The valve cartridge of a pool cleaner turns with its hose. This is its lower bearing, flooded with gritty, chlorinated pool water. We need 30,000 a year. The datum is the upper face of the roof that it sits in.

- The roof is 2.5 mm thick, with a 44.3 mm hole.
- A fixed tube, 65 mm outside and 61.4 mm in the bore, ends 2 mm above the roof. It has to be centred on the hole.
- Two catches of that tube, 13 mm wide and centred 2 mm off the axis, pass down at opposite sides. They spring in to 28.4 mm from the axis.
- The cartridge's nose is 39.7 mm across and reaches 5.5 mm below the roof's upper face. Its 55.4 mm flange runs 6.5 mm above the face and may sink by 1 mm.
- Cartridge and slack hose weigh about 5 N.
- It must not turn with the nose.

Load is small and the water is dirty, so a plain HDPE ring will do: it is slippery when wet and stands chlorine. It is injection moulded with a straight pull.

The bore is 40.1 mm, about 0.2 mm clear of the nose all round, and 10 mm long. Its top ends 5.5 mm above the roof, so the cartridge's flange lands there after 1 mm. On about 270 mm² of face, 5 N is nothing.

A 2 mm flange fills the space between roof and tube, so the tube traps it without a fastener. Below the flange a 44.1 mm collar fits the roof's hole. Above it a separate rim, 61 mm across, fits the tube's bore, so one moulding lines up both neighbours. The rim stands apart from the bearing wall, which keeps the sections thin.

Two notches, 13.2 mm wide, clear the catches as they spring, and the catches then stop the bush from turning.

The model, in CadQuery:

```python
"""Thrust bush. Lies between the skirt's roof and the body tube and pilots both. The cartridge's nose turns in it, and rests on it when the hose pushes."""

import math
import cadquery as cq

PLAY = 0.25
BUSH_WALL = 2
TUBE_R = 32.5
TUBE_BORE_R = 30.7
CATCH_W = 13
CATCH_UP = 2
CATCH_BARB = 1
THRUST_DOWN, THRUST_UP = 4.5, 5.5  # the lower bush reaches so far below and above the roof's top
END_PLAY = 0.1
NOSE_R = 19.8


def catch_room():
    """How near a catch comes to the axis while it springs in."""
    return math.sqrt(TUBE_BORE_R**2 - (CATCH_UP + CATCH_W / 2) ** 2) - CATCH_BARB - END_PLAY


bore, pilot = NOSE_R + PLAY, TUBE_BORE_R - 2 * END_PLAY
out = bore + BUSH_WALL
part = (
    cq.Workplane("XZ")
    .polyline([(bore + 0.1, -THRUST_DOWN), (out - 0.6, -THRUST_DOWN), (out - 0.04, 0.6 - THRUST_DOWN), (out, 0), (TUBE_R - END_PLAY, 0),
               (TUBE_R - END_PLAY - 0.05, BUSH_WALL), (pilot, BUSH_WALL), (pilot - 0.05, THRUST_UP - 0.6), (pilot - 0.6, THRUST_UP),
               (pilot - 1.6, THRUST_UP), (pilot - 1.7, BUSH_WALL), (out + 0.7, BUSH_WALL), (out + 0.6, THRUST_UP), (bore + 0.6, THRUST_UP),
               (bore, THRUST_UP - 0.6)])
    .close()
    .revolve(360, (0, 0, 0), (0, 1, 0))
)

# the tube's catches stand in two notches, and keep it from turning
length, width = 2 * TUBE_R, CATCH_W + 2 * END_PLAY
flare = 2 * THRUST_UP * math.tan(math.radians(1))
for side in (1, -1):
    notch = (
        cq.Workplane("XY", origin=(side * (catch_room() - 1.3 + TUBE_R), CATCH_UP, 0))
        .rect(length, width)
        .workplane(offset=THRUST_UP)
        .rect(length + flare, width + flare)
        .loft()
    )
    part = part.cut(notch)

result = part
```
